Each end of a large fan's hub needs a smooth cover to guide the air: one turns with the rotor at 2,600 rpm, the other stands still on the drum behind. The hub and the drum are both 380 mm in diameter, and may be slightly out of round. Take the cover's seat as datum, a 90 mm washer on a central post; hub or drum begins 122 to 123 mm behind it. A second 90 mm washer and an M10 screw clamp the cover from outside. Guard wires pass 30 mm in front. The robot that carries the fan pivots at up to 2.4 rad/s, in mist and soot. The rotor, about 18 kg, is balanced to ISO 21940 G6.3 before its cover goes on. The need is 24 a year.

One shape serves both ends, so a single spinning former makes all 24. The cap is 5052 aluminium, 1.9 mm thick. Light sheet matters on the turning one: at 194 mm radius the rim runs at 53 m/s, and the spin alone stresses it by only 2,680 × 53² = 7.5 MPa.

The crown is flat out to about 61 mm radius, so both 90 mm washers seat fully and spread the clamping over thin metal. From there it curves over 150 and 70 mm inside radii into a straight skirt. The skirt is 386 mm inside, 3 mm clear of hub or drum all round. The cap is 129 mm deep inside, which laps it about 6 mm over the edge and covers the gap. The only hole is 11 mm, for the screw.

That hole doesn't centre the turning cap well enough. The cap weighs 1.08 kg and can sit 0.5 mm off the axis, which adds 540 g·mm of unbalance; at 2,600 rpm, G6.3 allows the whole rotor only 0.023 mm × 18,000 g = 414 g·mm. So the skirt is centred within 0.1 mm by dial gauge before the screw is tightened, and the rotor is then trimmed to G6.3 with its cap on. The guard is on for every run. The holes for balancing weights are in the hub's web, under the cap, so the cap's rim has a half-round notch as a mark, 4 mm wide and 2 mm deep: scribe the hub at the notch, take the cap off to set the weights, put it back to the mark, centre it again and check the balance. That check stays, because two centrings can differ by 0.2 mm, or 1,080 × 0.2 = 216 g·mm. The notch leaves 4 mm of lap, and raises the 7.5 MPa at the rim about threefold, to 23 MPa, which the sheet bears easily.

The model, in FreeCAD:

```python
"""Hub cap."""

import math

import FreeCAD as App
import Part
from FreeCAD import Vector

THIN = 1.9
CLEAR = {3: 3.2, 6: 6.6, 8: 9, 10: 11, 12: 13.5, 16: 17.5, 20: 22}  # ISO 273
HUB_R = 190
CAP_L = 129
CAP_PLAY = 3  # round the cast hub and the rolled drum
CAP_PROFILE = [(CLEAR[10] / 2, 0), (110, 0), (HUB_R + CAP_PLAY, 60), (HUB_R + CAP_PLAY, CAP_L)]
CAP_RADII = (150, 70)
MARK_D = 4  # half-round notch in the rim, at which the hub is scribed


def rounded(points, radii):
    """Edges of an open line through the points, with its corners rounded."""
    edges = []
    start = points[0]
    for before, corner, after, radius in zip(points, points[1:], points[2:], radii):
        a = (before - corner).normalize()
        b = (after - corner).normalize()
        half = a.getAngle(b) / 2
        reach = radius / math.tan(half)
        middle = corner + (a + b).normalize() * (radius / math.sin(half) - radius)
        end = corner + b * reach
        edges.append(Part.LineSegment(start, corner + a * reach).toShape())
        edges.append(Part.Arc(corner + a * reach, middle, end).toShape())
        start = end
    edges.append(Part.LineSegment(start, points[-1]).toShape())
    return edges


def strip(points, thickness, radii):
    """Section of a bent or spun sheet: one face runs through the points, the metal lies to their left, outside the bends. Radii are those inside the bends."""
    near = [Vector(x, 0, z) for x, z in points]
    ways = [(b - a).normalize() for a, b in zip(near, near[1:])]
    lefts = [Vector(-w.z, 0, w.x) for w in ways]
    far = [p + (a + b) * (thickness / (1 + a.dot(b))) for p, a, b in zip(near, [lefts[0], *lefts], [*lefts, lefts[-1]])]
    edges = rounded(near, radii)
    edges.append(Part.LineSegment(near[-1], far[-1]).toShape())
    edges += rounded(far[::-1], [radius + thickness for radius in radii[::-1]])
    edges.append(Part.LineSegment(far[0], near[0]).toShape())
    return Part.Face(Part.Wire(edges))


def spun(profile, thickness, radii):
    """A shell whose inside follows the mandrel's profile."""
    section = strip(profile[::-1], thickness, radii[::-1])
    return section.revolve(Vector(0, 0, 0), Vector(0, 0, 1), 360)


def make_hub_cap():
    """On the rotor, the skirt is centred within 0.1 by dial gauge, and the rotor is trimmed to G6.3 with its cap on."""
    cap = spun(CAP_PROFILE, THIN, CAP_RADII)
    mark = Part.makeCylinder(MARK_D / 2, 4 * THIN, Vector(0, HUB_R + CAP_PLAY - 2 * THIN, CAP_L), Vector(0, 1, 0))
    return cap.cut(mark)


result = make_hub_cap()
Part.show(result)
```
